Please design the grip by which one person lifts an 11 kg robot with a bare hand. The robot hangs from it, so the pull is straight away from the wall, 250 N with a jerk.

Datum: the wall's outer face, midway between two 6 mm holes that lie 112 mm apart on a horizontal line. Behind each hole is an M5 nut. Wall and backing are 2.7 mm thick together and the nut adds 2 mm. Nothing may reach further than 8 mm behind the datum face.

The wall is flat for 25 mm above and below the holes. The tyres stand 46 mm ahead of it, and the handle must stay behind that line so that it doesn't hit obstacles first. Fingers need at least 25 mm of depth. It will see rain, grit and cold. Quantity: 100 a year.

A hand needs a bar without sharp edges that isn't cold to hold. Black acetal gives that, takes no harm from water and mills quickly from plate, with no mould for 100 pieces.

The handle stands out 41 mm, 5 short of the tyres. The bar is 10.5 mm deep and 17 high, which leaves 30.5 mm for the fingers. With the pull at mid-grip, 250 x 112 / 4 = 7,000 N mm gives about 23 MPa, roughly a third of what acetal yields at.

The finger gap is straight for 60 mm along the bar and widens to 94 mm at the feet. Its 9 mm corner radii suit a stout cutter. Exposed edges are rounded by 1.5 mm.

The screws sit in 11 mm counterbores, on washers, with 14 mm of foot beneath. An M5 x 20 then reaches 5 mm behind the wall's face, through the whole nut and no further than it must.

CAD program (build123d, mm):

```python
"""Handle."""

from build123d import *

CLEAR = {2: 2.4, 2.5: 2.9, 3: 3.4, 4: 4.5, 5: 5.5}
HANDLE_T = 17
HANDLE_W = 133
HANDLE_OUT = 41
HANDLE_FOOT = 19.5  # width of a foot, and its height to the slanted face
HANDLE_GRIP_W = 76
HANDLE_BAR = 10.5
HANDLE_GAP_W = 66  # straight part of the finger gap, before its corners are rounded
HANDLE_INNER_R = 9
HANDLE_CORNER_R = 2.5
HANDLE_EDGE_R = 1.5
HANDLE_PITCH = 112
HANDLE_BORE = 11
HANDLE_SEAT = 14  # under the screw's washer; the screw ends flush with its nut


def handle_outline():
    """The feet stand on y = 0."""
    outer, inner, gap = HANDLE_W / 2, HANDLE_W / 2 - HANDLE_FOOT, HANDLE_OUT - HANDLE_BAR
    half = [(HANDLE_GAP_W / 2, gap), (inner, HANDLE_FOOT), (inner, 0), (outer, 0), (outer, HANDLE_FOOT), (HANDLE_GRIP_W / 2, HANDLE_OUT)]
    with BuildSketch() as outline:
        Polygon(*half, *[(-x, y) for x, y in half[::-1]], align=None)
        fillet([v for v in outline.vertices() if 0 < v.Y < HANDLE_OUT and abs(v.X) < outer], HANDLE_INNER_R)
        fillet([v for v in outline.vertices() if v.Y == HANDLE_OUT or v.Y > 0 and abs(v.X) == outer], HANDLE_CORNER_R)
    return outline.sketch


outline = handle_outline()
with BuildPart() as handle:
    extrude(outline, HANDLE_T / 2, both=True)
    rims = handle.edges().group_by(Axis.Z)
    fillet([e for e in rims[0] + rims[-1] if e.center().Y > 1], HANDLE_EDGE_R)
    with Locations(Location((0, HANDLE_OUT, 0), (-90, 0, 0))), GridLocations(HANDLE_PITCH, 0, 2, 1):
        CounterBoreHole(CLEAR[5] / 2, HANDLE_BORE / 2, HANDLE_OUT - HANDLE_SEAT)

result = handle.part
```
